A cargo drone's hub is a flat box between two level plates, 56 mm apart inside. This part closes one side of the box against spray and grit, between two arm blocks whose flanks are 202 mm apart along its line, one flank 6° and the other 49° off square to that line. Measured from the middle of that side, each plate has two slots, 20.4 × 1.5 mm, centred 60 mm to the left and right; the lower plate is 1.5 mm thick and the upper one 2 mm. Posts elsewhere carry the flight loads, so it only has to stay in place, and 120 are needed a year.

The wall only has to keep water and dirt out and stay put, so the lightest sheet that handles well will do: 1 mm 5052 aluminium, laser-cut flat. At 120 a year this needs no tool.

The body is 200.2 × 56 mm. It fills the height between the plates and, on its centre line, ends 1 mm short of each block. The ends are cut square, so at the slanted flank the nearer corner is only 0.3 mm clear; the slots let the wall shift 0.2 mm either way, so scatter in the blocks' positions does not jam it.

Bare metal alone would let in spray and fine grit: both ends stand open over the full 56 mm, by up to about 1 mm, and the slots are 0.5 mm wider than the tabs are thick. So once the box is closed, a bead of neutral-cure silicone is run round the wall from outside, down both ends and along both plates, and another over the lower plate's slots from below; this step belongs on the assembly drawing. The upper slots get none from above: the canopy's foam seal is glued to the plate over them, and its glue would not hold on silicone. The foam alone would not do, as it lies 0.5 mm above the tabs and leaves a way over them; the bead under the upper plate shuts it. To take the wall out again, the beads have to be cut.

Two 20 mm tabs on each long edge drop into the plates' slots and locate the wall, and closing the box traps it without screws. The tabs stand out 1.5 mm. That is flush with the lower plate's outside and 0.5 mm below the upper one's, so nothing sticks out. Top and bottom are alike, so the wall cannot be fitted upside down.

CAD program (FreeCAD, mm):

```python
"""Long wall."""

import math
import FreeCAD as App
import Part
from FreeCAD import Vector


def sin(a):
    return math.sin(math.radians(a))


def cos(a):
    return math.cos(math.radians(a))


def polar(angle, r, t=0):
    """The point r along and t to the left of a direction."""
    return (r * cos(angle) - t * sin(angle), r * sin(angle) + t * cos(angle))


def both(points):
    """The points and their mirror images across the centre line."""
    return [(s * x, y) for x, y in points for s in (1, -1)]


HUB_GAP = 56
FLOOR_T = 1.5
ARM_SPREAD = 55
HINGE_R, REAR_HINGE_R = 300, 385
ARMS = {"right": (0, HINGE_R), "rear right": (ARM_SPREAD, REAR_HINGE_R), "rear left": (180 - ARM_SPREAD, REAR_HINGE_R),
        "left": (180, HINGE_R), "front left": (180 + ARM_SPREAD, HINGE_R), "front right": (360 - ARM_SPREAD, HINGE_R)}
ROOT_W = 66
WALL_T = 1
WALL_AT = (-76, ROOT_W / 2)
WALL_TAB = 20


def wall_ends(k):
    """The wall between arm k and the next one."""
    (a, r), (b, s) = list(ARMS.values())[k], list(ARMS.values())[(k + 1) % len(ARMS)]
    return polar(a, r + WALL_AT[0], WALL_AT[1]), polar(b, s + WALL_AT[0], -WALL_AT[1])


def wall_length(k):
    return math.dist(*wall_ends(k)) - 2  # 1 mm short of each block; silicone closes the ends at assembly


def wall_tabs(k):
    return both([(wall_length(k) * 0.3, 0)])


def plate(length, width, x=0, y=0):
    """A plate of the wall's thickness, centred on x, y."""
    return Part.makeBox(length, width, WALL_T, Vector(x - length / 2, y - width / 2, 0))


k = 0

wall = plate(wall_length(k), HUB_GAP)
tabs = [plate(WALL_TAB, HUB_GAP + 2 * FLOOR_T, x, y) for x, y in wall_tabs(k)]

result = wall.multiFuse(tabs).removeSplitter()
Part.show(result)
```
